- Corner upright of an outdoor cooler cabinet, joining tank to lid. Four per cooler, 16,000 a year; one part should suit every corner.
- Heights are from the tank floor; distances are out from the cabinet's vertical axis.
- Foot: a floor slot 30 long, 4.4 wide and 15 high, its outer face 692 out on the diagonal.
- Tank tab: face 676 out on the diagonal, two 4.8 mm tapping screws at height 118, 7 either side of centre.
- Lid tab: same face, screws at 762 and 794. The lid rests at 810.
- Front posts carry a steel plate, its back 504 out from the axis, by M6 bolts 438 sideways at heights 242 and 632. Each bolt brings 90 N down and 40 N inward.
- Three snap-in seam clips at heights 162.5, 412.5 and 725. Their seating surfaces are 714, 725 and 716 out on the diagonal; their barbs grip 10.7 behind those.
- Sun, damp, salty spray.

An open angle section answers both the corner and the mould. A 42 mm web faces the diagonal, and two flanges at 45° lie parallel to the cabinet's sides, where the steel plate bolts on. Everything opens inward, so the post is moulded in PP in one pull along the diagonal. PP also stands the salty damp, and it must be a UV-stabilised grade to stand the sun.

The wall is 3.8 mm, which fits the 4.4 mm floor slot. Six 2.4 mm cross ribs tie web and flanges together. Four 10 mm bosses reach in to the tabs and take the tapping screws.

Three hollow seats rise 15 to 26 mm from the web, because the clips follow a crowned face. Each has a window for the barbs, which grip behind its wall.

The M6 holes lie at 45° to the pull, so they are drilled afterwards in a jig. Both flanges get them, and one post then fits all four corners.

CAD program (FreeCAD, mm):

```python
"""Post, as it stands in the cooler: the tank floor is at z = 28, and the diagonal lies along -y."""

import FreeCAD as App
import Part
from FreeCAD import Vector
from math import cos, radians, sin, sqrt, tan

HALF, CORNER_R = 546, 85
CORNER = HALF - CORNER_R
CROWN_R, CROWN_Z = 4000, 490
RIM_Z = 140
OUTWARD = Vector(0, -1, 0)  # levels along it are distances outward from the cabinet's middle
WALL = 3.8
ROWS, ROW_PITCH, TOP_ROW = 10, 62.5, 760
GROOVE_DEPTH = 12
GROOVE_END_H = 14
ROW_TOPS = [TOP_ROW - row * ROW_PITCH for row in range(ROWS)]
CLIP_ZS = [ROW_TOPS[row] - GROOVE_END_H / 2 for row in (0, 5, 9)]
CLIP_H = 11
CLIP_WINDOW = 12
POST_WEB, POST_SIDE, POST_EDGE, POST_TOP = 692, 504, 415, 838
TAB_FACE = 676
FOOT_HOLES, HEAD_HOLES = [(way * 7, RIM_Z + 6) for way in (-1, 1)], [(0, 790), (0, 822)]  # a drill clears the tank's rim
BLANK_BOLT_X = 438
BLANK_BOLT_ZS = (270, 660)
FLOOR_Z = 28
LID_WALL = 4
LID_TOP = 873
FAN_Z = 448


def slope(degrees):
    return tan(radians(degrees))


def sag(z):
    """How far the crowned side lies inside its widest line at this height."""
    return CROWN_R - sqrt(CROWN_R**2 - (z - CROWN_Z) ** 2)


def block(length, width, start, end, draft, at=(0, 0)):
    """A rectangle on the face, drawn from level start to level end, narrowing by the draft."""
    x, z = at
    narrowing = abs(end - start) * slope(draft)
    (y1, dx1, dz1), (y2, dx2, dz2) = sorted(
        [(-start, length / 2, width / 2), (-end, length / 2 - narrowing, width / 2 - narrowing)]
    )
    return Part.makeWedge(x - dx1, y1, z - dz1, z - dz2, x - dx2, x + dx1, y2, z + dz1, z + dz2, x + dx2)


def peg(d, start, end, draft, at):
    x, z = at
    height = abs(end - start)
    return Part.makeCone(
        d / 2, d / 2 - height * slope(draft), height, Vector(x, -start, z), Vector(0, start - end, 0)
    )


SEAM_AT = CORNER * sqrt(2) + CORNER_R - GROOVE_DEPTH  # floor of the grooves at the seam, at its widest
CLIP_STANDOFF = WALL + 3  # from there to the post's seat


def clip_place(z):
    """On the floor of a groove, leaning with the crown."""
    lean = (z - CROWN_Z) / CROWN_R
    return App.Placement(
        Vector(0, sag(z) - SEAM_AT, z), App.Rotation(Vector(0, 0, 1), Vector(0, -cos(lean), sin(lean)))
    )


def post_body(inset):
    """The post's angle section with its three seats for the clips."""
    web, side, back = POST_WEB - inset, POST_SIDE * sqrt(2) - inset * sqrt(2), (POST_SIDE + POST_EDGE) / sqrt(2) - 10
    corners = [(web - side, -web), (side - web, -web), (side - back, -back), (back - side, -back)]
    outline = Part.makePolygon([Vector(x, y, 0) for x, y in corners + corners[:1]])
    body = Part.Face(outline).extrude(Vector(0, 0, LID_TOP))
    for z in CLIP_ZS:
        beyond = Part.makeBox(80, 80, 50, Vector(-40, -40, -CLIP_STANDOFF - inset))
        beyond.Placement = clip_place(z)
        seat = block(37 - 2 * inset, 34 - 2 * inset, web - 1, SEAM_AT, 2, at=(0, z)).cut(beyond)
        body = body.fuse(seat)
    return body


def tab_plane(root):
    """The drafted face of a tab that grows from the tank's floor or the lid's ceiling."""
    normal = Vector(0, -1, slope(0.5) * (1 if root < FAN_Z else -1))
    return App.Placement(Vector(0, -TAB_FACE, root), App.Rotation(Vector(0, 0, 1), normal))


POST_SCREWS = [(FLOOR_Z, at) for at in FOOT_HOLES] + [(LID_TOP - LID_WALL, at) for at in HEAD_HOLES]


def drill(at, level, angle, d, depth):
    """A drill into an upright face of the side or corner at that angle."""
    x, z = at
    bit = Part.makeCylinder(d / 2, depth + 1, Vector(x, depth - level, z), OUTWARD)
    return bit.rotated(Vector(0, 0, 0), Vector(0, 0, 1), angle)


POST_HOLES = [((way * BLANK_BOLT_X, z), POST_SIDE, -way * 45, 6.6, WALL + 2) for way in (-1, 1) for z in BLANK_BOLT_ZS]
drilled = True

p = (
    post_body(0)
    .cut(post_body(WALL))
    .common(block(160, POST_TOP - FLOOR_Z, POST_WEB - 44, SEAM_AT, 0.5, at=(0, (POST_TOP + FLOOR_Z) / 2)))
)
for angle in (45, -45):
    inner_quarter = Part.makeBox(2 * POST_EDGE, 2 * HALF, LID_TOP, Vector(-POST_EDGE, -HALF, 0))
    p = p.cut(inner_quarter.rotated(Vector(0, 0, 0), Vector(0, 0, 1), angle))

rib_bounds = post_body(WALL / 2)
for z in (230, 320, 400, 490, 600, 710):
    p = p.fuse(block(110, 2.4, POST_WEB, POST_WEB - 24, 0.5, at=(0, z)).common(rib_bounds))

for root, at in POST_SCREWS:
    beyond = Part.makeBox(60, 400, 10, Vector(-30, -200, -10))
    beyond.Placement = tab_plane(root)
    p = p.fuse(peg(10, POST_WEB - 1, TAB_FACE - 3, 0.5, at).cut(beyond))
for _, at in POST_SCREWS:
    p = p.cut(peg(3.9, TAB_FACE - 3, POST_WEB + 1, 0.5, at))

for z in CLIP_ZS:
    p = p.cut(block(CLIP_WINDOW + 0.3, CLIP_H + 0.3, POST_WEB, SEAM_AT, 0.5, at=(0, z)))

if drilled:
    for hole in POST_HOLES:
        p = p.cut(drill(*hole))

result = p.removeSplitter()
Part.show(result)
```
